A toothed belt pulls a small carriage inside a hollow arm. Each belt end lies with its teeth in a grooved aluminium clamp block. This part holds one end down so that the teeth can't climb out.

Datum: the carriage's flat ledge, on which the clamp block stands.
- Belt: 2 mm pitch, 6 mm wide, back 0.63 mm thick; centreline 12.5 mm above the ledge, in a channel 7 mm wide and 0.6 mm deep.
- Clamp block: 16 mm high and 16 long, with one M3 thread per belt end, 5 mm above the ledge and 9 mm apart.
- The ledge is as long as the block, 16 mm, and projects 1.26 mm past the block's face.
- The arm's roof is 17.5 mm above the ledge.
- Each end is fitted separately, with a straight driver on its one screw. The part must not turn while that is tightened.
- Greatest belt pull: 31 N. That is 13 N of pretension and, with the carriage close to the motor, 18 N of the drive's 19 N.
- 800 pieces a year.

With one screw per belt end, the part wants to spin as the screw is driven. I let its lower edge stand on the ledge, which stops that without a second screw or a pin.

It is a flat plate, 8.6 x 16 mm and 1 mm thick, so its full thickness rests on the 1.26 mm of ledge. Two lie side by side on screws 9 mm apart with 0.4 mm between them. Together they are 17.6 mm wide, so each overhangs the 16 mm ledge by 0.8 mm at its outer side and stands on the rest of its edge. The height covers the whole belt, and the channel is 0.03 mm shallower than the belt's back, so the plate pinches it.

Stainless 304 is chosen for stiffness at that thickness. If half the pull, 16 N, tried to lift the teeth, it would act 7.5 mm from the screw. Across the 3.4 mm hole 5.2 mm of width remains: 120 / 0.87 is about 138 MPa, two thirds of the yield. Laser cutting is enough, since the plate has no bend.

The model, in OpenSCAD:

```openscad
// Belt keeper. The origin is on the belt's centreline, in the face of the clamp block; y runs down, to the ledge at y = 12.5, and z into the block.

$fn = 96;

eps = 0.01;

CLEAR_3 = 3.4;

CLAMP_Y = [-3.5, 12.5];
CLAMP_SCREW_Y = 7.5;
KEEPER_W = 8.6;  // one for each end of the belt; it stands on the carriage's ledge, and so cannot turn
KEEPER_T = 1;
KEEPER_R = 0.5;

module keeper_outline() {
    offset(r = KEEPER_R)
        offset(delta = -KEEPER_R)
            translate([-KEEPER_W / 2, CLAMP_Y[0]])
                square([KEEPER_W, CLAMP_Y[1] - CLAMP_Y[0]]);
}

difference() {
    translate([0, 0, -KEEPER_T])
        linear_extrude(KEEPER_T)
            keeper_outline();
    translate([0, CLAMP_SCREW_Y, -KEEPER_T - eps])
        cylinder(d = CLEAR_3, h = KEEPER_T + 2 * eps);
}
```
